- Job: closes the rear end of a tracked mining machine's welded hull and keeps its side walls square.
- Datum: upper face of the floor plate, on the centre line.
- Side walls: inner faces 461 mm to each side, tops 482 mm up.
- The floor plate ends at the rear; a travel gearbox ends 185 mm ahead of that edge and must stay reachable by hand from behind, between 180 and 390 mm up.
- The machine carries its loading apron and drill boom ahead of the tracks, so weight at this end is welcome. It sits about 1.5 m behind the middle of the tracks.
- Wet, abrasive dust; knocks from rock.
- 30 a year.

The piece has to tie two walls to a floor, leave a way in to the gearbox, and may be heavy. One flat plate of S355, flame cut and welded on three edges, does all of that without folds or machining.

It fills the opening: 921.9 mm wide and 481.9 mm high, flush with the wall tops. I make it 50.8 mm thick. The walls don't need that much, but it puts 157 kg (0.394 m² × 50.8 mm × 7.85) at the end where weight helps, and still leaves 134 mm to the gearbox.

The window is 260 × 200 mm, from 182 to 382 mm above the floor plate, so an arm and a spanner pass. Its corners have a 40 mm radius, which avoids sharp notches in a welded frame. The full-width strip under it stays 182 mm deep and keeps the walls apart at the floor.

CAD program (build123d, mm):

```python
"""Hull rear. x runs across from the centre line, y up and z to the rear; the floor plate's upper face lies at y = BILGE = 218.1, not at 0."""

import math
from functools import cache
from build123d import *

T19 = 19.05
T38 = 38.1
T50 = 50.8
HULL = 480
HULL_FLOOR = 180
HULL_TOP = 700
HULL_IN, BILGE = HULL - T19, HULL_FLOOR + T38


def outline(*points, mode=Mode.ADD):
    """A polygon; a third number rounds that corner."""
    if sum(a[0] * b[1] - a[1] * b[0] for a, b in zip(points, points[1:] + points[:1])) < 0:
        points = points[::-1]
    face = Face(Wire.make_polygon([p[:2] for p in points]))
    for x, y, r in (p for p in points if len(p) > 2):
        face = face.fillet_2d(r, [min(face.vertices(), key=lambda v: math.hypot(v.X - x, v.Y - y))])
    add(face, mode=mode)


def panel(x0, x1, y0, y1, r=0, mode=Mode.ADD):
    outline(*((x, y, r) if r else (x, y) for x, y in ((x0, y0), (x1, y0), (x1, y1), (x0, y1))), mode=mode)


def window(x0, x1, y0, y1, r=10):
    panel(x0, x1, y0, y1, r, Mode.SUBTRACT)


@cache
def make_hull_rear():
    with BuildPart() as part:
        with BuildSketch():
            panel(-HULL_IN, HULL_IN, BILGE, HULL_TOP)
            window(-130, 130, 400, 600, 40)
        extrude(amount=T50)
    return part.part


result = make_hull_rear()
```
